Battery bays in a toy and its handset need an end contact that joins one cell to a lead. One part has to serve both bays, 800,000 a year. Datum: the underside of the bay's roof, at the end wall.

- The roof is 1.2 mm thick. Under it a ledge 2.8 mm high stands 0.85 mm out from the end wall.
- A slot 1.3 mm long and 2.7 mm wide runs up beside the wall through ledge and roof.
- The cell's axis lies 5.4 mm below the roof and 1.2 mm to one side of the slot, or 7.35 mm below and in line with it.
- Some contacts carry a soldered spring, 4 mm across, centred 5.4 or 7.0 mm down, which presses with 7 N.
- To the sides there is 4.2 mm to a wall and 6.9 mm to the next live contact. The door is 10.8 mm below the roof.
- The lead, 1 mm across, is soldered on at the bench, before the contact goes into the ABS bay. It passes up through the slot with the contact and leaves above the roof. Current: up to 0.85 A.

Steel strip, stamped and nickel-plated, is cheap at 800,000 a year, takes solder and resists rust. At 0.3 mm it is thin enough to fold by hand tool, and the end wall behind it takes the spring's 7 N.

The plate is 8 mm wide, which covers a 4 mm spring that sits 1.2 mm off centre: 1.2 + 2 = 3.2 mm of the 4 mm available. It reaches 9.2 mm below the roof, just past the lower edge of a spring centred at 7.0 mm. So one size fits both bays.

Upward the plate narrows to a tab of 2.5 mm. The lead is soldered to the tab while the contact is still out of the bay, because the iron would soften the ABS roof. Tab and lead take 0.3 + 1 = 1.3 mm at most, which the slot just passes. The tab is pushed through the slot, lead first, until the shoulders meet the ledge, then folded over the roof. That fixes the contact without a screw or glue, and the folded length, out to 4.2 mm from the wall, is the solder pad for the lead.

The part in OpenSCAD (millimetres):

```openscad
// Terminal contact.

$fn = 96;

WALL = 1.2;
CONTACT_T = 0.3;
CONTACT_H = 9.2;
TERMINAL_W = 8;
TAB_W = 2.5;
TAB_L = 4.2;
GUARD_H = 2.8;

width = TERMINAL_W;
bend_z = WALL - CONTACT_T;
bend_x = 2 * CONTACT_T;
eps = 0.01;

function unit(v) = v / norm(v);

// The arc that rounds a square corner c, between its neighbours.
function arc(before, c, after, radius) =
    let (a = unit(before - c), b = unit(after - c), steps = $fn / 4)
    [for (i = [0:steps])
        let (t = 90 * i / steps)
        c + radius * (a * (1 - sin(t)) + b * (1 - cos(t)))];

// A face through square corners [x, y] or [x, y, radius].
module outline(corners) {
    n = len(corners);
    xy = [for (c = corners) [c[0], c[1]]];
    polygon([
        for (i = [0:n - 1])
            each len(corners[i]) > 2
                ? arc(xy[(i + n - 1) % n], xy[i], xy[(i + 1) % n], corners[i][2])
                : [xy[i]]
    ]);
}

// A contact in the flat, across and up; the bay's roof lies at 0, and the shoulders stop on the guard ledge.
module contact_outline(width, tab_top) {
    outline([
        [-width / 2, -CONTACT_H, 1], [width / 2, -CONTACT_H, 1],
        [width / 2, -GUARD_H, 0.5], [TAB_W / 2, -GUARD_H, 0.2],
        [TAB_W / 2, tab_top], [-TAB_W / 2, tab_top],
        [-TAB_W / 2, -GUARD_H, 0.2], [-width / 2, -GUARD_H, 0.5]
    ]);
}

// The bent sheet, seen from the side.
module sheet_profile() {
    outline([
        [0, -CONTACT_H - eps],
        [0, WALL + CONTACT_T, bend_x],
        [TAB_L + eps, WALL + CONTACT_T],
        [TAB_L + eps, WALL],
        [CONTACT_T, WALL, bend_x - CONTACT_T],
        [CONTACT_T, -CONTACT_H - eps]
    ]);
}

module plate() {
    intersection() {
        rotate([90, 0, 0])
            linear_extrude(width + 2 * eps, center = true)
                sheet_profile();

        union() {
            // upright contact and bend
            translate([-eps, 0, 0])
                rotate([90, 0, 90])
                    linear_extrude(bend_x + 2 * eps)
                        contact_outline(width, bend_z + 1);

            // tab
            translate([0, 0, WALL - eps])
                linear_extrude(CONTACT_T + 2 * eps)
                    outline([
                        [bend_x, -TAB_W / 2], [TAB_L, -TAB_W / 2, 0.5],
                        [TAB_L, TAB_W / 2, 0.5], [bend_x, TAB_W / 2]
                    ]);
        }
    }
}

plate();
```
